This screw sets the pressure of an air regulator. Turning it clockwise from above must drive a nut, which can't rotate, 10 mm down in ten turns against a spring of up to 325 N.

Heights from the underside of a thrust washer (8.4 × 15 × 1.6 mm) that takes the screw's upward push:
- The housing's roof lies on the washer, 2.5 mm thick, with an 8.3 mm hole.
- A knob with a 6.25 mm square socket, 7.8 mm deep, begins at +4.1. It lifts 3 mm and must still drive.
- The nut is 7.5 mm long with an M6 × 1 thread, the top 1.5 mm of it relieved to 6.2 mm. It must not run off the end; a 5.3 × 9 × 1 mm washer is available as a stop.

Users may force the knob to 1.5 N m at either end. Damp air, greased. 200,000 a year.

Clockwise has to push the nut away from the knob, so the thread is left-hand. A headed blank with a rolled thread suits the volume and wastes little steel; zinc plating deals with the damp.

A 13 mm collar, 1.5 mm thick, bears on the thrust washer. Above it an 8 mm journal runs in the roof. The 5.9 mm square is trimmed from that journal, so its corners stay rounded at 8 mm. It is 7.6 mm tall and keeps 4.3 mm in the socket with the knob lifted.

Below the collar the thread starts after 1.5 mm of plain neck, which the nut's relief clears, so the nut can run right up to the collar. At the far end a 4.8 mm dog takes the stop washer and is riveted over to 7 mm, leaving exactly 10 mm of travel.

At 1.5 N m the M6 core, 4.77 mm across, sees about 70 MPa in torsion, which is low for this steel.

The model, in FreeCAD:

```python
"""Adjusting screw. Heights count from the collar's underside, 1.5 mm below the underside of the thrust washer."""

import FreeCAD as App
import Part
from FreeCAD import Vector

M6 = (6, 1)
NUT_T = 3
NUT_SPIGOT_H = 4.5
TURNS = 10
COLLAR_D, COLLAR_T, JOURNAL_D, SQUARE, SQUARE_H = 13, 1.5, 8, 5.9, 7.6
THRUST_WASHER, STOP_WASHER = (15, 8.4, 1.6), (9, 5.3, 1)  # ISO 7092 M8 and M5
WASHER_T = THRUST_WASHER[2]
DOG_D, RIVET_D, RIVET_H, SCREW_RUNOUT = 4.8, 7, 1, 1.5
DOG_Z = -(NUT_T + NUT_SPIGOT_H + TURNS * M6[1])
RIVET_Z = DOG_Z - STOP_WASHER[2]
BLANK_TIP = RIVET_Z - RIVET_H * (RIVET_D / DOG_D) ** 2
ROOF_T = 2.5
SQUARE_Z = COLLAR_T + WASHER_T + ROOF_T - 0.3


def rod(d, z0, z1):
    """A round of diameter d at height z0 that runs to z1."""
    return Part.makeCylinder(d / 2, z1 - z0, Vector(0, 0, z0))


ROLLED_M6 = M6[0] - 0.65 * M6[1]  # the blank under a rolled thread
staked = True

top = SQUARE_Z + SQUARE_H
collar = rod(COLLAR_D, 0, COLLAR_T)
collar = collar.makeFillet(0.3, [e for e in collar.Edges if isinstance(e.Curve, Part.Circle)])

square = Part.makeBox(SQUARE, SQUARE, SQUARE_H, Vector(-SQUARE / 2, -SQUARE / 2, SQUARE_Z))
journal = rod(JOURNAL_D, COLLAR_T, top).cut(rod(2 * JOURNAL_D, SQUARE_Z, top).cut(square))

parts = [
    rod(ROLLED_M6, -SCREW_RUNOUT, 0),
    collar,
    journal,
    rod(DOG_D, RIVET_Z if staked else BLANK_TIP, DOG_Z),
]
if staked:
    parts.append(rod(RIVET_D, RIVET_Z - RIVET_H, RIVET_Z))
screw = rod(M6[0], DOG_Z, -SCREW_RUNOUT).multiFuse(parts).removeSplitter()

result = screw
Part.show(result)
```
